Two blocks of a thumb exoskeleton need a joint between them that bends without a bearing. The blocks' facing ends are 12 mm apart when the thumb is straight. The joint works from 0 to 45°, and rests at 33° in a light grasp. It lies along the blocks' undersides, in seats 8.5 mm wide, and the seat's floor under each block falls away on R 40 over the last 10 mm before the gap. Each block holds it by two 1.5 mm pins, 13 mm back from its end face and 5.1 mm apart across the thumb. A rope above pushes the blocks apart with 80 N, and this joint must hold them together against that. It is used indoors next to skin, thousands of times in its life. Quantity: 50 a year.

A single leaf of 301 spring steel does it, 8 mm wide and 0.3 thick, cut on the laser and tumbled. Its bending part is the 12 mm gap plus 10 mm in each block. Over those 32 mm, 45° is R 41, close to the beds' R 40, so the leaf all but lies down on them at full curl.

I roll it to the light grasp, 33° or R 56, where it then rests without load. Straightened, it sees 193,000 x 0.15 / 56 = about 520 MPa; at full curl about 190. Hard spring sheet takes both.

A flat tab of 5.5 mm at each end has two 1.6 mm holes, which leave 4.8 x 0.3 = 1.44 mm² of steel. The 80 N makes 56 MPa there. The length along the leaf is 43 mm.

The model, in OpenSCAD:

```openscad
// Long backbone, across the thumb's first gap; the short one crosses the next gap.
//
// The origin is the middle of the first block's rear face, 35 behind its end face at the gap; x runs toward the gap, and z from the block's underside to its top.

$fn = 96;

PIN_FREE = 1.6;
LEAF_W = 8;  // spring sheet
LEAF_T = 0.3;
THUMB_BLOCKS = 35;
THUMB_GAPS = 12;
THUMB_BENDS = 33;
THUMB_H = 7;
BACKBONE_Z = -(THUMB_H + LEAF_T) / 2;  // the long leaf lies under its blocks for the most leverage
BELL_L = 10;
BACKBONE_TAB = 5.5;  // its flat ends, and their pins: from the leaf's end and from its middle
BACKBONE_PIN = [2.5, 2.55];
BACKBONE_PIN_L = 4;
BACKBONE_PIN_Z = -THUMB_H / 2 - 1.6;  // their lower ends; the long leaf's pins end blind in the floors of its seats

// Of the leaf across the gap, as it is rolled and as it stands.
backbone_radius = (THUMB_GAPS + 2 * BELL_L) * 180 / (PI * THUMB_BENDS);
bend_start = THUMB_BLOCKS - BELL_L;
bend_steps = 64;

// One side of the strip, at radius r about the centre of its bend.
function side(r) =
    let (
        centre = [bend_start, BACKBONE_Z - backbone_radius],
        arc = [for (i = [0 : bend_steps])
            let (a = THUMB_BENDS * i / bend_steps)
            centre + r * [sin(a), cos(a)]]
    )
    concat(
        [arc[0] - [BACKBONE_TAB, 0]],
        arc,
        [arc[bend_steps] + BACKBONE_TAB * [cos(THUMB_BENDS), -sin(THUMB_BENDS)]]
    );

// The section of the leaf, LEAF_T thick.
module ribbon() {
    upper = side(backbone_radius + LEAF_T / 2);
    lower = side(backbone_radius - LEAF_T / 2);
    polygon(concat(upper, [for (i = [len(lower) - 1 : -1 : 0]) lower[i]]));
}

// Places its children in the frame of the thumb's second block.
module next_block() {
    half = backbone_radius * tan(THUMB_BENDS / 2) - BELL_L;
    translate([THUMB_BLOCKS + half, 0, BACKBONE_Z])
        rotate([0, THUMB_BENDS, 0])
            translate([half, 0, -BACKBONE_Z])
                children();
}

// The pins that hold a block to the leaf.
module backbone_pins(x) {
    for (side = [-1, 1])
        translate([x, side * BACKBONE_PIN[1], BACKBONE_PIN_Z])
            cylinder(d = PIN_FREE, h = BACKBONE_PIN_L);
}

difference() {
    rotate([90, 0, 0])
        linear_extrude(LEAF_W, center = true)
            ribbon();
    backbone_pins(bend_start - BACKBONE_TAB + BACKBONE_PIN[0]);
    next_block()
        backbone_pins(BELL_L + BACKBONE_TAB - BACKBONE_PIN[0]);
}
```
